- Hand grip of a screw that clamps a sliding plate to a post.
- Datum: the screw's axis, and the inner end of its knurled steel head, which is 10 mm across and 22 mm long. The knob sits on this head for good.
- The sliding plate lies beside the axis. Within 17 mm of the axis, its edge reaches 3 mm outward past the datum, and from 23 mm out it reaches 5 mm. Fingers must not jam against it.
- Torque: about 0.8 N m in daily use, 2 N m at most.
- Turned with one hand, perhaps gloved and damp; wiped with detergent and 70% ethanol.
- Two on each machine, 1,200 a year.

Fingers need a wide grip that stands clear of the plate. So the knob is a star, 33 mm across and 12.5 mm thick, on a hub 15 mm across and 11 mm long. The hub puts the star 8 mm beyond the plate's edge beside it, and 6 mm beyond the edge further out, where the fingers are. With five lobes, a scoop lies opposite each lobe, so thumb and finger push 16.5 + 13 = 29.5 mm apart. At 2 N m, each pushes with 2 / 0.0295 = 68 N, and at the daily torque with 27 N.

Five scoops, 3.5 mm deep, leave rounded lobes that damp gloves can't slip round.

Bakelite is stiff and stands up to the cleaning. It is pressed directly round the knurled head, so there is no glue or pin. Over 22 mm of length, 2 N m makes a shear of only 0.6 MPa at the knurl. The star's sides and the hub taper so that the knob leaves its mould, which parts under the star. The star's outer face and the hub's inner end are rounded 1 mm.

The part in build123d (millimetres):

```python
"""Clamp knob."""

from math import radians, tan
from build123d import *

UP = (Align.CENTER, Align.CENTER, Align.MIN)
STUD_HEAD_D = 10
STUD_HEAD_L = 22
STAR_D, STAR_T, STAR_HUB_D, STAR_HUB_L, LOBES, SCOOP_R, SCOOP_DEEP = 33, 12.5, 15, 11, 5, 12, 3.5
STAR_RECESS = 14
LOBE_R = 3.5
DRAFT = 1

with BuildPart() as knob:
    for z, inset in ((STAR_HUB_L, 0), (STAR_HUB_L + STAR_T, STAR_T * tan(radians(1.5 * DRAFT)))):
        with BuildSketch(Plane.XY.offset(z)) as star:
            Circle(STAR_D / 2 - inset)
            with PolarLocations(STAR_D / 2 - SCOOP_DEEP + SCOOP_R, LOBES):
                Circle(SCOOP_R + inset, mode=Mode.SUBTRACT)
            fillet(star.vertices(), LOBE_R - inset)
    loft(ruled=True)
    fillet(knob.faces().sort_by(Axis.Z)[-1].edges(), 1)
    Cone(STAR_HUB_D / 2 - 0.3, STAR_HUB_D / 2, STAR_HUB_L, align=UP)
    fillet(knob.edges().sort_by(Axis.Z)[0], 1)
    Hole(STUD_HEAD_D / 2)
    with Locations((0, 0, STUD_HEAD_L)):
        Cone(STAR_RECESS / 2 - 0.5, STAR_RECESS / 2, STAR_HUB_L + STAR_T - STUD_HEAD_L, align=UP, mode=Mode.SUBTRACT)

result = knob.part
```
